This is the lit window of a toy robot's right eye. Datum: head's midplane x = 0, seam y = 0 (face towards −y), z from the head's underside.

The window is a smooth closed curve through (x, z): −9.7, 25.4; −6.2, 24; −4.7, 20.6; −5.5, 15.6; −8.2, 11.7; −13.1, 9.9; −17.2, 11.8; −18.8, 16; −17.7, 20; −14.4, 23.8. Behind it the face has a flat seat, 1.1 mm wide all round, through (−11.6, −17.4, 17.6), turned 23° outwards and 4° up. A tube will press the lens onto it from behind.

One LED shines from (−11, −10.5, 17.6). The lens front lies 0.45 mm under the head's skin. A black mask, 1 mm thick, covers it from 0.7 mm inside the curve, its back 1.15 mm under the skin. It leaves open a spot (radius 2.0 at −8.6, 17.7) and a ring between radius 3.6 (−8.8, 17.2) and 5.4 (−9.3, 17), cut off 1.7 mm inside the curve.

It must bear a 90 N push. 100,000 yearly.

A single LED a few millimetres behind would show as a bright dot, so the lens is moulded in diffusing polycarbonate, which also takes the push without cracking.

A plate 1.0 mm thick lies on the tilted seat. It runs 1.0 mm past the window all round, and this flange is what the tube clamps. Nothing needs glue to the face, and the lens cannot be pulled out forwards.

From the plate the window's body rises to 0.45 mm under the skin, 0.05 mm inside the window curve. Its front has a pocket 0.7 mm deep for the mask. What stays standing carries the light through the mask: a rim 0.6 mm wide, the ring, and the spot with a radius of 1.95 mm. Each is 0.05 mm clear of the mask, close enough to hide the gap.

Pocket and raised lands all face forwards, so the mould needs no slides.

The part in build123d (millimetres):

```python
"""Right eye lens."""

import math
from bisect import bisect
from functools import cache
from itertools import accumulate
from typing import NamedTuple
from build123d import *

class Skin(NamedTuple):
    """A sculpted body along Z that is parted at y = 0. Its rows (z, x0, x1, front, rear) steer a smooth curve."""
    rows: tuple
    full: tuple  # fullness of the section toward x0 and x1: 2 is an ellipse, 4 nearly square
    muzzle: tuple = (0, 0, 1, 1)  # a swelling of the front: height, z, half width, half height
    fuller: float = 0  # the rear half is so much fuller than the front


def centred(*rows):
    return tuple((z, -half, half, front, rear) for z, half, front, rear in rows)


FRONT, REAR = -1, 1  # the halves of a shell, by the sign of y
LEFT = 1
DRAFT = 1.0
PLAY = 0.1  # on each side, between mouldings that only locate each other
HEAD = Skin(centred((0, 13, 12.5, 12.5), (0.2, 17.5, 17.5, 17), (3.5, 21.2, 21, 21), (8.5, 23.7, 22.5, 24.2), (16, 25.3, 22.9, 26.2),
                    (24, 26, 22.6, 26.2), (30.5, 23.9, 20.5, 23.6), (35.8, 19.8, 16.6, 19), (40.2, 14.2, 11.6, 13.4), (42.8, 7, 5.6, 6.4),
                    (43.1, 2, 1.8, 1.8)), (2.3, 2.3), (1.2, 9.5, 6.5, 5), 0.4)
EYE = ((9.7, 25.4), (6.2, 24), (4.7, 20.6), (5.5, 15.6), (8.2, 11.7), (13.1, 9.9), (17.2, 11.8), (18.8, 16), (17.7, 20), (14.4, 23.8))
EYE_X, EYE_Z = 11.6, 17.6
EYE_SINK = 0.45
EYE_SEAT_Y, EYE_SEAT_TURN, EYE_SEAT_RISE = -17.4, 23, 4  # the flat seat behind the window
EYE_RIM, EYE_FLANGE, LENS_PLATE, MASK_T, MASK_PROUD = 0.6, 1.0, 1.1, 1.0, 0.3
RING, PUPIL = (9.3, 17, 5.4), (8.8, 17.2, 3.6)  # x, z and radius: the ring glows between the two
SPOT_X, SPOT_Z, SPOT_R = 8.6, 17.7, 2.0


def mix(a, b, t):
    return tuple(u + (v - u) * t for u, v in zip(a, b))


def spaced(points, count):
    """So many points at even steps along a fine polyline."""
    run = [0, *accumulate(math.dist(a, b) for a, b in zip(points, points[1:]))]
    spots = [(min(bisect(run, s := run[-1] * k / (count - 1)), len(points) - 1) - 1, s) for k in range(count)]
    return [mix(points[i], points[i + 1], (s - run[i]) / (run[i + 1] - run[i])) for i, s in spots]


def steered(rows, count=240):
    """Points of the cubic B-spline that the rows steer."""
    spans = len(rows) - 3
    knots = [0] * 3 + list(range(spans + 1)) + [spans] * 3
    for t in (spans * i / count for i in range(count + 1)):
        k = min(int(t), spans - 1)
        d = list(rows[k:k + 4])
        for level in (1, 2, 3):
            for j in range(3, level - 1, -1):
                d[j] = mix(d[j - 1], d[j], (t - knots[j + k]) / (knots[j + k + 4 - level] - knots[j + k]))
        yield d[3]


def stations(skin, inset):
    """The skin's rows at even steps, moved inward by inset."""
    fine, moved = list(steered(skin.rows)), []
    for k, row in enumerate(fine):
        a, b = fine[max(k - 1, 0)], fine[min(k + 1, len(fine) - 1)]
        slopes = [way * (b[i] - a[i]) / (b[0] - a[0]) for i, way in ((1, -1), (2, 1), (3, 1), (4, 1))]
        mean = math.copysign(math.hypot(*slopes) / 2, sum(slopes)) * min(1, abs(sum(slopes)) / 0.8)
        lift = mean / math.hypot(1, mean)
        steps = [inset * min(math.hypot(1, s) - s * lift, 1.4) for s in slopes]
        moved.append((row[0] + inset * lift, row[1] + steps[0], row[2] - steps[1], row[3] - steps[2], row[4] - steps[3]))
    z0, z1 = fine[0][0] + inset, fine[-1][0] - inset
    kept = [r for r in moved if z0 - 1e-6 <= r[0] <= z1 + 1e-6]
    a, b = kept[0][0], kept[-1][0]
    return spaced([(z0 + (r[0] - a) * (z1 - z0) / (b - a), *r[1:]) for r in kept], 24)


def skin_section(skin, row, side, past):
    """Half a section, which runs on past the parting. Its flanks and its plane lean by the draft."""
    z, x0, x1, depth = *row[:3], row[3 if side == FRONT else 4]
    mid, half, slope = (x0 + x1) / 2, (x1 - x0) / 2, math.tan(math.radians(DRAFT))
    swell, swell_z, swell_w, swell_h = skin.muzzle
    fine = [(x1 + slope * past, -past)]
    for k in range(301):
        t = k * math.pi / 300
        power = 2 / (skin.full[k < 150] + skin.fuller * (side == REAR))
        rise = math.sin(t) ** power if 0 < k < 300 else 0
        x = mid + (half - slope * depth * rise) * math.copysign(abs(math.cos(t)) ** power, math.cos(t))
        fine.append((x, rise * (depth + (side == FRONT) * swell * math.exp(-(x / swell_w) ** 2 - ((z - swell_z) / swell_h) ** 2))))
    fine.append((x0 - slope * past, -past))
    low, high = skin.rows[0][0], skin.rows[-1][0]
    lean = 0.7 * slope * (low + high - 2 * z) / (high - low)
    points = [Vector(x, side * y, z + lean * y) for x, y in spaced(fine, 23)]
    return Wire([Edge.make_spline(points, parameters=list(range(len(points)))), Edge.make_line(points[-1], points[0])])


@cache
def hull(skin, side, inset=0.0):
    """The solid half of a skin, inset from its surface. It reaches about 1 past the parting."""
    return Solid.make_loft([skin_section(skin, row, side, 1.2 + inset / 3) for row in stations(skin, inset)])


def across(y=0.0):
    """A sketch plane with X and Z as its axes, at y."""
    return Plane.XZ.offset(-y)


def pulled(sketch, y0, y1, draft=0.0):
    """A sketch on Plane.XY, stood up at y0 and extruded to y1; it narrows by draft on its way."""
    way, solids = math.copysign(1, y0 - y1), []
    for face in sketch.faces():
        solid = Solid.extrude(face, (0, 0, y0 - y1))
        if draft:
            flanks = [f for f in solid.faces() if abs(f.normal_at().Z) < 0.5]
            solid = solid.draft(flanks, Plane((0, 0, 0), z_dir=(0, 0, way)), draft)
        solids.append(solid.moved(across(y0).location))
    return solids


def loop(points, grow=0.0, hand=LEFT):
    """Points of the smooth closed outline through points, moved outward by grow."""
    curve = Edge.make_spline([Vector(x, z) for x, z in [*points * 3, points[0]]])  # of three laps, the middle one closes evenly
    centre, out = Vector(*(sum(c) / len(points) for c in zip(*points))), []
    count = max(24, 3 * len(points))
    for k in range(count):
        t = (1 + k / count) / 3
        at, normal = curve @ t, (curve % t).cross(Vector(0, 0, 1))
        at += normal * math.copysign(grow, grow * normal.dot(at - centre))
        out.append((hand * at.X, at.Y))
    return out


def ring(points):
    return Wire([Edge.make_spline([Vector(*p) for p in points], periodic=True, parameters=list(range(len(points) + 1)))])


def patch(points, grow=0.0, hand=LEFT):
    """The face inside a smooth closed outline, on Plane.XY."""
    face = Face(ring(loop(points, grow, hand)))
    return face if face.normal_at().Z > 0 else -face


def eye_seat(hand, back=0.0):
    """The plane on which the lens's flange bears; its normal points out of the face."""
    normal = Vector(hand * math.tan(math.radians(EYE_SEAT_TURN)), -1, math.tan(math.radians(EYE_SEAT_RISE)))
    return Plane((hand * EYE_X, EYE_SEAT_Y + back, EYE_Z), z_dir=normal)


def eye_prism(hand, grow, y0=-26, y1=-10):
    return pulled(patch(EYE, grow, hand), y0, y1)[0]


MASK_BACK = EYE_SINK - MASK_PROUD + MASK_T  # under the skin


def mask_outline(grow=0.0):
    """What stays dark: the eye less its rim, ring and spot."""
    with BuildSketch() as glow:
        with Locations(RING[:2]):
            Circle(RING[2] - grow)
        with Locations(PUPIL[:2]):
            Circle(PUPIL[2] + grow, mode=Mode.SUBTRACT)
        add(patch(EYE, -EYE_RIM - 1.1 - grow), mode=Mode.INTERSECT)  # a dark bridge holds the pupil
        fillet([v for v in glow.vertices() if v.X < RING[0] + 2.5], 0.35 - grow)
    with BuildSketch() as dark:
        add(patch(EYE, grow - EYE_RIM - PLAY))
        add(glow.sketch, mode=Mode.SUBTRACT)
        with Locations((SPOT_X, SPOT_Z)):
            Circle(SPOT_R - grow, mode=Mode.SUBTRACT)
    return dark.sketch


@cache
def eye_lens():
    """A diffusing plate, from which rim, ring and spot carry the light through the mask."""
    with BuildPart() as pocket:
        add(pulled(mask_outline(0.05), -10, -26))
        add(hull(HEAD, FRONT, MASK_BACK), mode=Mode.SUBTRACT)
    with BuildPart() as pipes:
        add(eye_prism(LEFT, -0.05))
        add(hull(HEAD, FRONT, EYE_SINK), mode=Mode.INTERSECT)
        split(bisect_by=eye_seat(LEFT, LENS_PLATE / 2))
    with BuildPart() as lens:
        add(eye_prism(LEFT, EYE_FLANGE))
        split(bisect_by=eye_seat(LEFT), keep=Keep.BOTTOM)
        split(bisect_by=eye_seat(LEFT, LENS_PLATE))
        add(pipes.part)
        add(pocket.part, mode=Mode.SUBTRACT)
    return lens.part


result = mirror(eye_lens(), about=Plane.YZ)
```
